- Tie between two level ears that hold one end of a drill module's yaw joint; two per rig, 20 a year.
- Datum: the vertical yaw pin axis, x forward, y to the left.
- Module wall: front face 313 mm behind the axis.
- Ears: 66.3 mm apart. The inner ear's right edge is straight, at y -116, from the wall to 138 mm behind the axis.
- A yoke cheek swings ±20 degrees between the ears; behind the axis it has a 90 mm radius.
- Load: up to 31 kN along the pin, which bends the ears up or down from the wall.
- All neighbours are weldable steel plate.

Two separate ears bend one by one under a load along the pin. A web between them makes them work together as a channel, which is far stiffer. Even with all 31 kN on one pair, the web's shear is 31,000 / (66.3 x 20) = 23 MPa, so 20 mm S355 is ample.

It is a plain rectangle, 175 x 66.3 mm, laser-cut and welded to the wall and both ears. The length follows the straight edge of the inner ear, and the outer face lies flush with that edge. The nearest corner is then 168 mm from the pin, while the cheek reaches only 90 mm backward, so the yaw stays free.

The part in CadQuery (millimetres):

```python
"""Ear web, drawn flat: x runs forward from 828 mm behind the yaw pin's axis, y is the height above the middle between the joint's two pairs of ears, z the thickness."""

import cadquery as cq

PLATE = 20
HEAVY = 30
SIDE_PLAY = 1
MODULE_WALL_X = 485
YOKE_HALF = 200
EAR_IN, EAR_X = YOKE_HALF + 5.3, MODULE_WALL_X + HEAVY
EAR_FRONT_X = 690
WEB_BOTTOM = YOKE_HALF - 2 * HEAVY - SIDE_PLAY

result = (
    cq.Workplane("XY")
    .moveTo(EAR_X, WEB_BOTTOM)
    .rect(EAR_FRONT_X - EAR_X, EAR_IN - WEB_BOTTOM, centered=False)
    .extrude(PLATE)
)
```
